Three hundred of these a year form the middle bone of a robot finger, between a root segment and a fingertip. With the origin on the joint to the root segment, x along the bone and y out of its back, that segment's fork is 7.3 mm wide and ends at x = 6.5 mm; it carries the joint's 2.01 mm journal, and a second one, 4.6 mm from the joint at 20 degrees, that sweeps round as the finger bends by about 90 degrees. A link 1.5 mm thick works a 2 mm pin, 6.6 mm long, that lies 6.5 mm from the joint at -58 degrees with about 95 N, another passes through to the fingertip in the same middle plane, and the fingertip's tongue, 6.7 mm wide round a bush 7.2 mm long, turns at x = 21.5 mm on an M2.5 axle screw with a 2.01 mm journal, with 10 N on its pad 14 mm farther out.

Both links need the middle plane, so the bone is slit: 1.8 mm wide, from the palm side up to y = 3.8 mm. Across the back, about 2.4 mm of metal at the thinnest joins the two sides. With so little left to tie them, I choose 7075, milled in one piece.

At the root a tongue 7 mm wide enters the fork. It holds a 3.2 mm bush, pressed through both leaves, and a lug of 2.4 mm radius for the link's pin. The pin bears on 6.6 − 1.8 = 4.8 mm of metal, at 95 / (2 × 4.8) = 10 MPa.

The sweeping journal sets the tongue's shape. Its inner side passes 3.6 mm from the joint, so the tongue's radius is 3.3 mm, and a notch ahead of it gives the journal room when the finger is straight. The body starts at 6.8 mm, just clear of the fork's end.

At the far end a fork 7.3 mm wide takes the fingertip. The screw threads into one cheek and rests in a blind hole in the other.

The model, in build123d:

```python
"""Middle segment medium."""

import cmath
import math
from build123d import *

def polar(radius, degrees):
    return cmath.rect(radius, math.radians(degrees))


PIN = 2
PIN_BORE = 2.05
RUN = 0.04                           # a reamed bore over its ground journal; pressing closes a bush by 0.01, which leaves 0.03 to run in
SNUG = 0.02                          # a reamed seat over a journal that stands still in it
JOURNAL = PIN_BORE - RUN
SIDE_PLAY = 0.15
LEAD_IN = 0.3
LINK_SLOT = 1.8
FINGER_SIZES = {"long": (50, 22.5), "medium": (48, 21.5), "short": (43, 19.5)}
LINK_LUG = polar(6.5, -58)
TONGUE_W, TONGUE_R, LUG_R = 7, 3.3, 2.4
JOINT_BUSH_D = 3.2
NOTCH_R, NOTCH_ANGLE = 1.8, 10
MIDDLE_SLOT, MIDDLE_SLOT_R, MIDDLE_END, MIDDLE_SLIT_Y = 8, 2.2, 3.4, 3.8
BLIND_Z = 6
JOINT_SCREW, JOINT_SEAT = (3.5, 0.9, 2.5, 2.95, JOURNAL, 12.1, 1.8, 0.9), (3.6, 6.6)  # the counterbore's diameter and floor
FAR = 60


def xy(point):
    return point.real, point.imag


def heading(point):
    return math.degrees(cmath.phase(point))


def oval(x, y0, y1, z0, z1, back, palm):
    """A section across x. Fullness 2 is an ellipse, 5 nearly a rectangle."""
    points = []
    for step in range(32):
        way = polar(1, 180 + step * 360 / 32)
        n = back if way.real > 0 else palm
        way /= (abs(way.real) ** n + abs(way.imag) ** n) ** (1 / n)
        points.append(Vector(x, (y0 + y1 + (y1 - y0) * way.real) / 2, (z0 + z1 + (z1 - z0) * way.imag) / 2))
    return Face(Wire([Edge.make_spline(points, periodic=True, parameters=list(range(33)))]))


def limb(rows):
    """A smooth limb through rows of x, y0, y1, half width and fullness."""
    with BuildPart() as body:
        loft([oval(x, y0, y1, -half, half, n, n) for x, y0, y1, half, n in rows])
    return body.part


def outline(*corners):
    """A face through corners (x, y) or (x, y, radius)."""
    with BuildSketch() as shape:
        with BuildLine():
            Polyline([c[:2] for c in corners], close=True)
        make_face()
        for x, y, radius in (c for c in corners if len(c) == 3):
            fillet(shape.vertices().sort_by_distance((x, y, 0))[0], radius)
    face = shape.sketch.face()
    return face if face.normal_at().Z > 0 else -face


def slab(x0, x1, y0, y1, z0, z1):
    (x0, x1), (y0, y1), (z0, z1) = sorted((x0, x1)), sorted((y0, y1)), sorted((z0, z1))
    return Solid.make_box(x1 - x0, y1 - y0, z1 - z0, Plane((x0, y0, z0)))


def rod(diameter, start, end):
    way = Vector(end) - Vector(start)
    return Solid.make_cylinder(diameter / 2, way.length, Plane(start, z_dir=way))


def cross_hole(point, diameter, z0=-FAR, z1=FAR):
    return rod(diameter, (*xy(point), z0), (*xy(point), z1))


def bush_seat(diameter, width):
    """A hole through the origin, along z, with a lead-in at both faces."""
    radius, half = diameter / 2, width / 2
    side = outline((0, -half), (radius + LEAD_IN, -half), (radius, LEAD_IN - half), (radius, half - LEAD_IN), (radius + LEAD_IN, half), (0, half))
    return Solid.revolve(Plane.XZ * side, 360, Axis.Z)


def level(y):
    """The plane at height y, with x and z as its axes; it faces the palm."""
    return Plane.XZ.offset(-y)


def fork_slot(start, width, radius=None, way=1):
    """A slot with a round end at start, open toward +x or -x; seen from the back."""
    radius = radius or width / 2 - 0.05
    return outline((start, -width / 2, radius), (start + way * FAR, -width / 2), (start + way * FAR, width / 2), (start, width / 2, radius))


def joint_screw_hole(point):
    seat_d, seat = JOINT_SEAT
    return [cross_hole(point, seat_d, -FAR, -seat), cross_hole(point, JOINT_SCREW[2], -FAR, 0), cross_hole(point, JOURNAL + SNUG, 0, BLIND_Z)]


NOTCH_CENTRE = polar(TONGUE_R + NOTCH_R, NOTCH_ANGLE)
MIDDLE_SHOULDER = NOTCH_CENTRE.real + NOTCH_R


def make_middle_segment(size):
    length = FINGER_SIZES[size][1]
    rows = [(5, -7, 6.7, 7.3, 2.7), (length / 2 + 5, -6.2, 6.2, 6.6, 2.6), (length + 5, -6.4, 6.6, 7, 2.8)]
    side = outline((MIDDLE_SHOULDER, 10), (MIDDLE_SHOULDER, -10), (length - 12, -10), (length + MIDDLE_END, -1.6, 2.8), (length + MIDDLE_END, 2, 3), (length, 10))
    lean = heading(LINK_LUG) - math.degrees(math.acos((TONGUE_R - LUG_R) / abs(LINK_LUG)))
    with BuildPart() as segment:
        add(limb(rows))
        extrude(side, FAR, both=True, mode=Mode.INTERSECT)
        with BuildSketch():  # the tongue, notched for the pin that anchors the tip's link
            with BuildLine():
                notch_start, notch_end = polar(TONGUE_R, NOTCH_ANGLE), NOTCH_CENTRE + NOTCH_R
                lug_end = LINK_LUG + polar(LUG_R, -55)
                ThreePointArc(xy(notch_start), (-TONGUE_R, 0), xy(polar(TONGUE_R, lean)))
                Line(xy(polar(TONGUE_R, lean)), xy(LINK_LUG + polar(LUG_R, lean)))
                RadiusArc(xy(LINK_LUG + polar(LUG_R, lean)), xy(lug_end), -LUG_R)
                Polyline(xy(lug_end), (MIDDLE_SHOULDER + 1, -5.4), (MIDDLE_SHOULDER + 1, notch_end.imag), xy(notch_end))
                ThreePointArc(xy(notch_end), xy(NOTCH_CENTRE - 1j * NOTCH_R), xy(notch_start))
            make_face()
        extrude(amount=TONGUE_W / 2, both=True)
        extrude(level(0) * fork_slot(length - MIDDLE_SLOT, TONGUE_W + 2 * SIDE_PLAY, MIDDLE_SLOT_R), FAR, both=True, mode=Mode.SUBTRACT)
        add(slab(-FAR, FAR, -FAR, MIDDLE_SLIT_Y, -LINK_SLOT / 2, LINK_SLOT / 2), mode=Mode.SUBTRACT)
        add([bush_seat(JOINT_BUSH_D, TONGUE_W), cross_hole(LINK_LUG, PIN), *joint_screw_hole(complex(length))], mode=Mode.SUBTRACT)
    return segment.part


result = [make_middle_segment(size) for size in FINGER_SIZES if size == 'medium'][0]
```
